A floor robot sweeps edges with a flat rotating brush. This part is the last gear of its drive and carries the brush below the floor plate. Measure z downward from the motor's face.

- Driving pinion: module 0.8, 12 teeth, 20 degrees, shift +0.3, face from z = 2.8 to 9.2, centres 19.2 mm apart. The output has 36 teeth. The pinion's own wheel, 29.6 mm across, turns beside the shaft from z = 9.2 to 13.2.
- Upper bearing: a plain 7.25 mm bore, z = 0 to 2.6. Lower bearing: a plain 6.75 mm bore, z = 13.4 to 16. Both are filled nylon, and their inner faces take the thrust. There the bores have 0.3 mm chamfers.
- The brush has a hexagonal socket, 5.38 mm across flats at its mouth, from z = 20.6 to 26.2. A 2.2 mm thread-forming screw comes up through its centre.
- Torque is 0.03 N m in use and 0.12 N m at stall, at 150 rpm.
- Dust and hair surround the lower end. The floor plate, z = 16.2 to 18.2, has an 11.6 mm hole round the shaft.
- 60,000 a year.

Gear, shaft and drive can be one moulding, because the torque is small. Acetal runs dry in the filled nylon bores, so no separate bearings are needed. But the lower bore alone would not keep dust and hair out: the shaft would be bare for 4.6 mm between it and the brush, and hair that winds on there works into the gap. So a soft felt ring of 6 mm bore, 11 mm outside and 5 mm thick goes on the shaft there, before the brush. The shaft floats 0.2 mm each way, which leaves the ring 4.4 to 4.8 mm, so it always presses on the bearing's outer face.

The journals are 7.0 and 6.5 mm, which leaves about 0.25 mm in each bore. The gear's face and an 8 mm shoulder each stop 0.2 mm short of a thrust face. Draft leaves the shoulder 7.9 mm at its end, and the bore's chamfer opens to 7.35 mm, so it bears on a ring 0.27 mm wide. A 7.6 mm shoulder would leave only 0.08 mm, which the moulding tolerance can take away. The hub in the wheel's dish is 8 mm too, or the shoulder would overhang the hub and catch in the mould. The pinion's wheel still clears the shoulder by 19.2 - 14.8 - 4 = 0.4 mm.

The teeth are 5.6 mm wide with a shift of -0.3, to suit the pinion. At stall they carry 0.12 / 0.0144 = 8.3 N. The wheel is dished to a 2.5 mm web, so it cools evenly and stays round.

The brush fits on a hexagon of 5.3 mm across flats, 5.5 mm long. At 0.12 N m its shear stress is about 120 / 28 = 4 MPa. A 1.8 mm cored hole takes the screw, and a wider core from the other end keeps the shaft from sinking. The mould parts on the gear's face.

The model, in FreeCAD:

```python
"""Brush spindle."""

import math
import FreeCAD as App
import Part
from FreeCAD import Vector

DRAFT = 0.6
WALL = 2.5
PLAY = 0.3
SMALL_PILOT = 1.8
SPINDLE_WHEEL = (0.8, 36, -0.3)
GEAR_Z = (2.8, 13.2)
Z_SIDE_CASE = 34.7
HUB_Z = (4.6, 9.6)
SPINDLE_D = 7
SPINDLE_HEX = 5.5


def tan(angle):
    return math.tan(math.radians(angle))


def polar(radius, angle, z):
    return Vector(radius * math.cos(math.radians(angle)), radius * math.sin(math.radians(angle)), z)


def cylinder(d, z0, z1):
    return Part.makeCylinder(d / 2, z1 - z0, Vector(0, 0, z0))


def hexagon(flats, z):
    return [polar(flats / math.sqrt(3), 60 * k, z) for k in range(6)]


def teeth(module, count, shift, z):
    """Involute teeth of 20 degrees, with backlash; the first lies on +x."""
    pitch = module * count / 2
    base = pitch * math.cos(math.radians(20))
    root = pitch + (shift - 1.25) * module
    tip = pitch + (shift + 1) * module
    thick = module * (math.pi / 2 + 2 * shift * tan(20) - 0.1)
    foot = base if base > root + 0.1 else root

    def involute(r):
        a = math.acos(min(base / r, 1))
        return math.degrees(math.tan(a) - a)

    def at(r, side, n):
        half = math.degrees(thick / 2 / pitch) + involute(pitch) - involute(r)
        return polar(r, 360 * n / count + side * half, z)

    flank = (foot, (foot + tip) / 2, tip)
    edges = []
    for k in range(count):
        if foot > root:
            edges.append(Part.makeLine(at(root, -1, k), at(foot, -1, k)))
        edges.append(Part.Arc(*[at(r, -1, k) for r in flank]).toShape())
        edges.append(Part.makeLine(at(tip, -1, k), at(tip, 1, k)))
        edges.append(Part.Arc(*[at(r, 1, k) for r in flank[::-1]]).toShape())
        if foot > root:
            edges.append(Part.makeLine(at(foot, 1, k), at(root, 1, k)))
        edges.append(Part.makeLine(at(root, 1, k), at(root, -1, k + 1)))
    return Part.Wire(edges)


def drafted(d, z0, z1):
    """A circle extruded up from z0, where it has its size, to z1, narrowing by the draft."""
    return Part.makeCone(d / 2, d / 2 - (z1 - z0) * tan(DRAFT), z1 - z0, Vector(0, 0, z0))


def nosed_hexagon(flats, root, tip, lead_in):
    """A drafted hexagonal shaft with a chamfer at its tip."""
    neck = tip - lead_in
    inset = (neck - root) * tan(DRAFT)
    levels = [
        hexagon(flats, root),
        hexagon(flats - 2 * inset, neck),
        hexagon(flats - 2 * (inset + lead_in), tip),
    ]
    outlines = [levels[0], levels[-1]]
    for low, high in zip(levels, levels[1:]):
        for k in range(6):
            n = (k + 1) % 6
            outlines.append([low[k], low[n], high[n], high[k]])
    faces = [Part.Face(Part.makePolygon(points + points[:1])) for points in outlines]
    return Part.makeSolid(Part.makeShell(faces))


Z_HUB_SOCKET = HUB_Z[0] + 4


def dish(gear, z_face, z_web, hub):
    """The recess of a wheel between its hub and its rim."""
    module, count, shift = gear
    rim = module * (count + 2 * shift - 2.5) - 3.2
    return cylinder(rim, z_web, z_face).cut(cylinder(hub, z_web, z_face))


OUTPUT_Z = (GEAR_Z[0], GEAR_Z[0] + 5.6)
SPINDLE_END = Z_SIDE_CASE - Z_HUB_SOCKET

shoulder = SPINDLE_END - 5.5
gear = Part.Face(teeth(*SPINDLE_WHEEL, OUTPUT_Z[0])).extrude(Vector(0, 0, OUTPUT_Z[1] - OUTPUT_Z[0]))
gear = gear.cut(dish(SPINDLE_WHEEL, OUTPUT_Z[1], OUTPUT_Z[0] + WALL, SPINDLE_D + 1))
gear = gear.multiFuse([
    Part.makeCone(SPINDLE_D / 2 - PLAY, SPINDLE_D / 2, PLAY),
    cylinder(SPINDLE_D, PLAY, OUTPUT_Z[0]),
    drafted(SPINDLE_D + 1, OUTPUT_Z[1], GEAR_Z[1]),  # the shoulder, which bears outside the chamfer of the lower bore
    drafted(SPINDLE_D - 0.5, GEAR_Z[1], shoulder),  # the lower journal, and the seat of the felt ring
    nosed_hexagon(SPINDLE_HEX - 0.2, shoulder, SPINDLE_END, PLAY),
]).removeSplitter()

gear = gear.cut(drafted(3.4, 0, shoulder - 2))

# The pilot hole is wider at the spindle's end; SMALL_PILOT is its size half way
depth = SPINDLE_END - (shoulder - 2)
taper = depth / 2 * tan(DRAFT)
gear = gear.cut(Part.makeCone(SMALL_PILOT / 2 - taper, SMALL_PILOT / 2 + taper, depth, Vector(0, 0, shoulder - 2)))

result = gear.removeSplitter()
Part.show(result)
```
